One of two fastenings that hold a hamster cage's brittle clear hood to its tray. Measure inward from the outer face of the hood's skirt, and upward from the table.

- It hangs on a fixed 4 mm pin, 5.5 mm in and 93 mm up, between cheeks 20.6 mm apart.
- It must pass outside the hood's flange and skirt, which reach from 78.4 down to 64 mm.
- It holds the tray's lip, whose lower edge is at 64 mm, from 3.4 to 5.4 mm in. Behind the lip is free room to 18 mm in.
- Lifting the cage loads it with 20 N, or 40 N if one clip takes everything.
- One finger frees it at 5 to 20 N, weekly for five years; the hood and tray must not have to flex.
- It stays on its pin when open.
- 100,000 a year.

Since neither neighbour may flex, this piece is the spring, and polypropylene stands repeated bending. A C-shaped bow, 20 mm wide and 2.8 mm thick, runs from the pin round the flange to a hook under the lip.

Its outer wall stands about 15 mm from the line of pull, so 20 N gives 20 × 15 / 26 = 12 MPa, and 40 N gives 23 MPa.

A bead 1.2 mm high clicks in behind the lip. Its lead-in is shallow and its holding face is a steep ramp, so a pull on the tab below can free it. The release force has to be tested.

The knuckle's bore is 3.8 mm, so its jaws grip the 4 mm pin and the clip stays where it is swung. Its mouth faces down, and lifting presses the pin into the closed top.

The whole clip is one section, moulded with the parting at half its width. Small ribs give the finger grip.

CAD program (CadQuery, mm):

```python
"""Side clip. A ribbed bow that swings on the hood's pin and hooks under the tray's lip, where a bead holds it; a tab pulls it free."""

import math

import cadquery as cq

LIP_Z = 64
CLIP_W = 20
CLIP_T = 2.8
PIN_X, PIN_Z, PIN_D = -5.5, 93, 4  # between the cheeks of the hood's bracket
KNUCKLE_R, KNUCKLE_T, KNUCKLE_MOUTH = 1.9, 1, 3.2  # its two jaws are sprung on the pin, so the clip stays where it is swung
BOW_X, BOW_Z, BOW_R, BOW_ROUND = -12.2, 80, 23, 8
BEAD_X, BEAD_H, BEAD_TIP = -6.6, 1.2, -12  # behind the tray's lip
TAB_X, TAB_Z, TAB_W = 7, 54.5, 15
GRIP_RIBS, GRIP_RIB_R, GRIP_RIB_ARC = 9, 0.4, 40
DRAFT = 0.6  # to both sides of the parting plane

half = CLIP_W / 2
slim = half * math.tan(math.radians(DRAFT))  # what the draft takes off a face by the clip's side


def rounded(points, corners, radius):
    """Half a drafted slab through points (x, z), with the selected corners rounded."""
    outline = cq.Sketch().polygon([*points, points[0]]).vertices(corners).fillet(radius)
    return cq.Workplane("XZ").placeSketch(outline).extrude(half, taper=DRAFT)


def cone(x, z, radius, end_radius):
    """A drafted pin from the parting plane to the clip's side."""
    return cq.Solid.makeCone(radius, end_radius, half, cq.Vector(x, 0, z), cq.Vector(0, -1, 0))


def bend(x, z, radius, start, end):
    """Half the bow's drafted band, bent round (x, z) from one angle to another."""
    inner = radius - CLIP_T
    return (
        cq.Workplane("XY", origin=(x, 0, z))
        .polyline([(inner, 0), (inner + slim, -half), (radius - slim, -half), (radius, 0)])
        .close()
        .revolve(end - start, (0, 0, 0), (0, 1, 0))
        .rotate((x, 0, z), (x, 1, z), -end)
    )


def mouth(y, grow):
    """The outline of the knuckle's mouth at y, widened by grow."""
    lean = math.atan2(1.4, 2.5)
    neck, neck_z = KNUCKLE_MOUTH / 2 + grow, -1.5 + grow * math.tan(lean / 2)
    flare = KNUCKLE_MOUTH / 2 + 1.4 + grow / math.cos(lean)
    points = [(-neck, 0), (-neck, neck_z), (-flare, -4), (flare, -4), (neck, neck_z), (neck, 0)]
    return cq.Wire.makePolygon([cq.Vector(PIN_X + x, y, PIN_Z + z) for x, z in points], close=True)


under, crest, top = LIP_Z - CLIP_T, LIP_Z + BEAD_H, PIN_Z + PIN_D / 2 + CLIP_T
left = PIN_X - 1.5

# the bow: a large bend, a tighter one above it, and an arm at each end
round_z = top - BOW_ROUND
round_x = BOW_X + math.sqrt((BOW_R - BOW_ROUND) ** 2 - (round_z - BOW_Z) ** 2)
turn = math.degrees(math.atan2(round_z - BOW_Z, round_x - BOW_X))
upper_arm = rounded(
    [(left, top - CLIP_T), (round_x + 1, top - CLIP_T), (round_x + 1, top), (left, top)], "<X and >Y", 2
).cut(cq.Workplane("XY", origin=(round_x, 0, top)).box(5, 2 * CLIP_W, 10, centered=(False, True, True)))
lower_arm = (
    cq.Workplane("XZ")
    .polyline([(left, under), (0.9, under), (0.9, LIP_Z), (left, LIP_Z)])
    .close()
    .extrude(half, taper=DRAFT)
)
clip = (
    bend(BOW_X, BOW_Z, BOW_R, -54, turn)
    .union(bend(round_x, round_z, BOW_ROUND, turn, 90))
    .union(upper_arm)
    .union(lower_arm)
)

# grip ribs
for i in range(GRIP_RIBS):
    angle = math.radians(-5 + i * GRIP_RIB_ARC / GRIP_RIBS)
    x = BOW_X + (BOW_R - 0.1) * math.cos(angle)
    z = BOW_Z + (BOW_R - 0.1) * math.sin(angle)
    clip = clip.union(cone(x, z, GRIP_RIB_R, GRIP_RIB_R - slim))

# bead and tab
bead = rounded(
    [
        (BEAD_X - 0.7, crest),
        (BEAD_X - 1.7, crest),
        (BEAD_TIP, LIP_Z - 1),
        (BEAD_TIP, under),
        (BEAD_X + 0.7 * CLIP_T / BEAD_H, under),
    ],
    "<X",
    0.6,
)
tab = rounded(
    [(-0.5, under + 1), (TAB_X - 1, TAB_Z - 1), (TAB_X + 1, TAB_Z + 0.5), (2.2, LIP_Z - 0.8)], ">X", 1
)
clip = clip.union(bead).union(tab)

# knuckle
knuckle_r, bore_r = KNUCKLE_R + KNUCKLE_T, KNUCKLE_R - 0.03
clip = (
    clip.union(cone(PIN_X, PIN_Z, knuckle_r, knuckle_r - slim))
    .cut(cone(PIN_X, PIN_Z, bore_r, bore_r + slim))
    .cut(cq.Workplane(obj=cq.Solid.makeLoft([mouth(0, 0), mouth(-half, slim)], True)))
    .mirror("XZ", union=True)
)

# the middle of the drafted bore is a straight land
clip = clip.cut(cq.Workplane("XZ", origin=(PIN_X, 0, PIN_Z)).circle(KNUCKLE_R).extrude(half, both=True))

# the tab is narrower than the bow, with a round end
front = (
    cq.Workplane("YZ", origin=(0, 0, TAB_Z + TAB_W))
    .slot2D(2 * TAB_W, TAB_W, 90)
    .extrude(BOW_R, both=True)
    .union(
        cq.Workplane("XY", origin=(0, 0, under - 0.2)).box(
            2 * BOW_R, 2 * CLIP_W, PIN_Z, centered=(True, True, False)
        )
    )
)

result = clip.intersect(front)
```
